Ten model excavators a year need an upper-body floor, here with x forward and y left from the slew axis; a hub below has a 23.8 mm spigot and eight M4 on 45 mm, and the slew ring turns 4 mm under the floor. M3 screws hold boom cheeks (y ±32.5; x −190, −135, −88, −30, 12, 48), lugs (y ±17; x 44, 54), slew motor (−30, 59.3; 16 mm boss, four on 22 mm), tank (−108, 69) and pump (−54, 81), both 18 mm pitch, cab (15 and 70, 69.5), tray (−44 and −14, −45.5) and hood (−188, ±79.5; 27, −45). A plug needs M2.5 at (−157, −62 ±11.5), a 4.7 kg counterweight M4 at (−191, ±16), and the skin allows |y| 98.5 and x −203 to 62.5, but 82.5 beyond y −51.5 and 100.4 beyond y 41.1. Cheeks and lugs reach down ahead of the floor from x 60.5. The boom swings 2.6 kg of bucket and sand at up to 700 mm from the slew axis.

Nearly everything on the upper body is screwed to this plate, so it is one flat piece, laser-cut, with its holes finished in a jig. Aluminium 6061-T6 keeps it light and takes threads.

Thickness follows from the boom. The full bucket's 26 N at 700 mm and the arm's own weight, which adds about 9 N m, tip the cheeks forward over the hub. The boom's foot pin sits in them at x 9, so only part of this bends the plate ahead of the hub. All of it would be about 25 N m at x 30, where the whole 196 mm of width is left. At 4 mm that is 48 MPa, or 130 MPa if only the 71 mm across the cheeks carried it, against a yield of 240 MPa. At the tail, the counterweight's 46 N bends the plate with about 9 N m at x −30, where holes leave 166 mm of width. At 4 mm that is 20 MPa, and the cheeks stiffen it further.

Cheeks, lugs, motor, tank and pump are held by 24 M3 screws, countersunk from below so that the gap over the slew ring stays free. The hub's eight M4 are countersunk from above, where the fitter can reach them. Cab, tray, hood and plug screw into threads in the plate, eight turns deep for M3.

The outline keeps 0.4 mm from the skin. Two wings reach forward, under the cab and into the box on the right.

CAD program (FreeCAD, mm):

```python
"""Deck. x and y run as in the brief; z is up from the ground, so the underside lies at 102."""

import math
import FreeCAD as App
import Part
from FreeCAD import Vector

SHEET = 1.5  # thickness of the skin
CLEAR = {1.6: 1.8, 2: 2.4, 2.5: 2.9, 3: 3.4, 4: 4.5}  # ISO 273 medium
SUNK = 2.24  # ISO 10642 head, in diameters
SLEW_INNER = 45
SLEW_HOLES = 8
SLEW_TEETH = 114
PINION_TEETH = 19
SLEW_MODULE = 1
PINION_ANGLE = 37 * 360 / SLEW_TEETH
PINION_R = SLEW_MODULE * (SLEW_TEETH + PINION_TEETH) / 2
SLEW_BOSS = 16
SLEW_CIRCLE = 22
HUB_PILOT = 24
DECK_Z, DECK_T = 102, 4
DECK_TOP = DECK_Z + DECK_T
TAIL = -203
BODY_HALF = 100
SKIRT_Z = 101
ROOF_Z = 183
INSIDE = BODY_HALF - SHEET
BOX_Y = -50  # inner wall of the stepped box
DECK_FRONT = 60
STEP_LINE = [(84, SKIRT_Z), (84, 113), (75, 143), (-2, 143), (-2, ROOF_Z - SHEET)]
SHELL_PLAY = 0.4  # round the deck
BLOCK = (24, 10, 8)  # screw blocks of the shell, reached from above
BLOCK_REACH = BLOCK[0] - BLOCK[1] / 2
BLOCKS = [((-188, BLOCK_REACH - INSIDE), -90), ((-188, INSIDE - BLOCK_REACH), 90), ((27, BOX_Y + BLOCK[1] / 2), 180)]  # screw, heading
CHEEK_IN = 29.5
CHEEK_T = 6
CHEEK_SCREWS = (-190, -135, -88, -30, 12, 48)
CHEEK_Y = CHEEK_IN + CHEEK_T / 2
LUG_Y = 17
LUG_SCREWS = (44, 54)
CAB_IN = 39
CAB_SCREWS = (15, 70)
CAB_Y = (CAB_IN + BODY_HALF) / 2
TANK = (-108, 69)
FOOT_SCREWS = 18
PUMP = (-54, 81)
TRAY_SCREWS = (-44, -14)
TRAY_FOOT_Y = -45.5
PLUG = (-150, -62)  # middle of the battery plug
PLUG_SCREWS = [(-7, -11.5), (-7, 11.5)]
WEIGHT_GAP = 1  # from the shell
LEDGE = (-27, 27, DECK_TOP - SKIRT_Z, 12.5)  # lies on the deck between the cheeks
LEDGE_SCREWS = [(x, LEDGE[2], -13) for x in (-16, 16)]
UP = Vector(0, 0, 1)
DOWN = Vector(0, 0, -1)
SIDES = (-1, 1)


def polar(r, angle, centre=(0, 0)):
    return (centre[0] + r * math.cos(math.radians(angle)), centre[1] + r * math.sin(math.radians(angle)))


def drill(part, d, depth, way, *points):
    return part.cut([Part.makeCylinder(d / 2, depth, Vector(*p), way) for p in points])


def countersink(part, d, depth, way, *points):
    part = drill(part, CLEAR[d], depth, way, *points)
    return part.cut([Part.makeCone(SUNK * d / 2, 0, SUNK * d / 2, Vector(*p), way) for p in points])


def holes(part, d, *points):
    return drill(part, d, DECK_T, UP, *[(*p, DECK_Z) for p in points])


def circle_of(d, count, start, z):
    return [(*polar(d / 2, start + 360 * k / count), z) for k in range(count)]


PINION = polar(PINION_R, PINION_ANGLE)
DECK_SUNK_3 = ([(x, s * CHEEK_Y) for s in SIDES for x in CHEEK_SCREWS] + [(x, s * LUG_Y) for s in SIDES for x in LUG_SCREWS]
               + [(TANK[0] + s * FOOT_SCREWS / 2, TANK[1]) for s in SIDES] + [(PUMP[0] + s * FOOT_SCREWS / 2, PUMP[1]) for s in SIDES]
               + [polar(SLEW_CIRCLE / 2, 45 + 90 * k, PINION) for k in range(4)])
CAB_WING = 100

front, edge, box_side = STEP_LINE[0][0] - SHEET - SHELL_PLAY, INSIDE - SHELL_PLAY, BOX_Y - SHEET - SHELL_PLAY
corners = [(TAIL, -edge), (front, -edge), (front, box_side), (DECK_FRONT, box_side), (DECK_FRONT, CAB_IN + 2.5),
           (CAB_WING, CAB_IN + 2.5), (CAB_WING, edge), (TAIL, edge)]
outline = Part.makePolygon([Vector(x, y, DECK_Z) for x, y in corners + corners[:1]])
deck = Part.Face(outline).extrude(Vector(0, 0, DECK_T))
inner_corners = [e for e in deck.Edges
                 if abs(e.CenterOfMass.x - DECK_FRONT) < 0.001 and abs(e.Length - DECK_T) < 0.001]
deck = deck.makeFillet(2, inner_corners)

deck = holes(deck, HUB_PILOT, (0, 0))
deck = holes(deck, SLEW_BOSS + 0.1, PINION)
deck = holes(deck, 3, *[(x, CAB_Y) for x in CAB_SCREWS], *[(x, TRAY_FOOT_Y) for x in TRAY_SCREWS], *[at for at, _ in BLOCKS])
deck = holes(deck, 2.5, *[(PLUG[0] + x, PLUG[1] + y) for x, y in PLUG_SCREWS])
deck = countersink(deck, 3, DECK_T, UP, *[(*p, DECK_Z) for p in DECK_SUNK_3])
deck = countersink(deck, 4, DECK_T, UP, *[(TAIL - WEIGHT_GAP - z, x, DECK_Z) for x, _, z in LEDGE_SCREWS])
deck = countersink(deck, 4, DECK_T, DOWN, *circle_of(SLEW_INNER, SLEW_HOLES, 22.5, DECK_TOP))

result = deck.removeSplitter()
Part.show(result)
```
